Under a motor's swivelling power connector, six leads come up through a bored hole in a metal pad. When someone turns the connector, twist and pull must end at this part and not at the winding. It also keeps the leads off the metal.

Zero is the pad's top face. The hole is 22 mm across, with a recess 25 mm across and 1.7 mm deep at its mouth. Its lower edge lies 16 to 24 mm down. The connector's flat base, itself bored 22 mm, is screwed down on the pad. Four leads, 4.6 mm thick, stand at 90° spacing, 4.5 mm from the centre. Two of 1.8 mm stand 7.6 mm from the centre, at 122° and 148°, counted from one of the four. On the same count, the hole's lower edge is deepest at 338°.

The leads are threaded through before their pins go on. The place reaches 105 °C. One a motor, 4,000 a year.

Silicone stays soft at 105 °C and lets the leads be pushed through tight holes, so I mould the part in one piece.

A web 3 mm thick, 8 to 11 mm below the pad, does the gripping. Its holes are 0.2 mm smaller than the leads, and nearly 2 mm of rubber remains between neighbouring thick ones. Above and below the web the part is a hollow sleeve with a wall of about 1.5 mm, so the leads can bend there without touching metal.

The sleeve is 22.2 mm across for a light press in the hole. Its end slants by 20°, from 17 mm down where the hole's lower edge is highest to 25 mm where it is deepest, and so lies 1 to 3 mm below the metal all round. A level end 20.5 mm down would leave up to 3.5 mm of metal bare on the deep side, where it can chafe a lead. A level end at 25 mm would stand 9 mm below the metal on the other side, where leads bend in. The sleeve goes in with its long side at 338°, roughly opposite the two thin leads. Its top flange is 2 mm thick in a recess of 1.7 mm, so the connector's base squeezes it by 0.3 mm and keeps it from turning or pulling out. The flange is 24.5 mm across, which leaves it a little room to spread.

The part in CadQuery (millimetres):

```python
"""Lead grommet. From the pad down. The connector's base squeezes its flange, and its slanted sleeve covers the hole's lower edge all round."""

import cadquery as cq
from math import cos, radians, sin

LEAD_IN = 0.5
PHASE_LEAD = 4.6
SENSOR_LEAD = 1.8
GROMMET_L, GROMMET_WALL, GROMMET_FLANGE_D, GROMMET_FLANGE_T, GROMMET_SEAT = 21.2, 1.5, 25, 2, 1.7  # the length is taken at the sleeve's middle
GROMMET_SLANT, GROMMET_DEEPEST = 20, 338  # the sleeve's end keeps 1 mm or more below the hole's edge, which is deepest at this angle
GROMMET_WEB_FROM, GROMMET_WEB_TO, GROMMET_GRIP = 8, 11, 0.2
PHASE_LANE_RADIUS, SENSOR_LANE_RADIUS, SENSOR_LANE_ANGLES = 4.5, 7.6, (122, 148)
POWER_WAY = 22


def polar(radius, angle):
    return radius * cos(radians(angle)), radius * sin(radians(angle))


POWER_LANES = [polar(PHASE_LANE_RADIUS, a) for a in (90, 180, 270, 0)]  # U, V, W, earth
SENSOR_LANES = [polar(SENSOR_LANE_RADIUS, a) for a in SENSOR_LANE_ANGLES]

r, bore, flange = (POWER_WAY + GROMMET_GRIP) / 2, POWER_WAY / 2 - GROMMET_WALL, GROMMET_FLANGE_D / 2 - LEAD_IN / 2
top = GROMMET_FLANGE_T - GROMMET_SEAT
grommet = (
    cq.Workplane("XZ")
    .moveTo(0, -GROMMET_WEB_FROM)
    .lineTo(bore - 0.5, -GROMMET_WEB_FROM)
    .tangentArcPoint((bore, -GROMMET_WEB_FROM + 0.5), relative=False)
    .lineTo(bore, top)
    .lineTo(flange, top)
    .lineTo(flange, -GROMMET_SEAT)
    .lineTo(r, -GROMMET_SEAT)
    .lineTo(r, -GROMMET_L - r)
    .lineTo(bore, -GROMMET_L - r)
    .lineTo(bore, -GROMMET_WEB_TO - 0.5)
    .tangentArcPoint((bore - 0.5, -GROMMET_WEB_TO), relative=False)
    .lineTo(0, -GROMMET_WEB_TO)
    .close()
    .revolve(360, (0, 0), (0, 1))
)

# The sleeve's slanted end
below = (
    cq.Workplane("XY")
    .rect(4 * r, 4 * r)
    .extrude(-2 * r)
    .rotate((0, 0, 0), (0, 1, 0), GROMMET_SLANT)
    .rotate((0, 0, 0), (0, 0, 1), GROMMET_DEEPEST)
    .translate((0, 0, -GROMMET_L))
)
grommet = grommet.cut(below).faces("<Z").edges().fillet(0.5)

for lanes, lead in ((POWER_LANES, PHASE_LEAD), (SENSOR_LANES, SENSOR_LEAD)):
    grommet = grommet.cut(
        cq.Workplane("XY").pushPoints(lanes).circle((lead - GROMMET_GRIP) / 2).extrude(-GROMMET_L)
    )

result = grommet
```
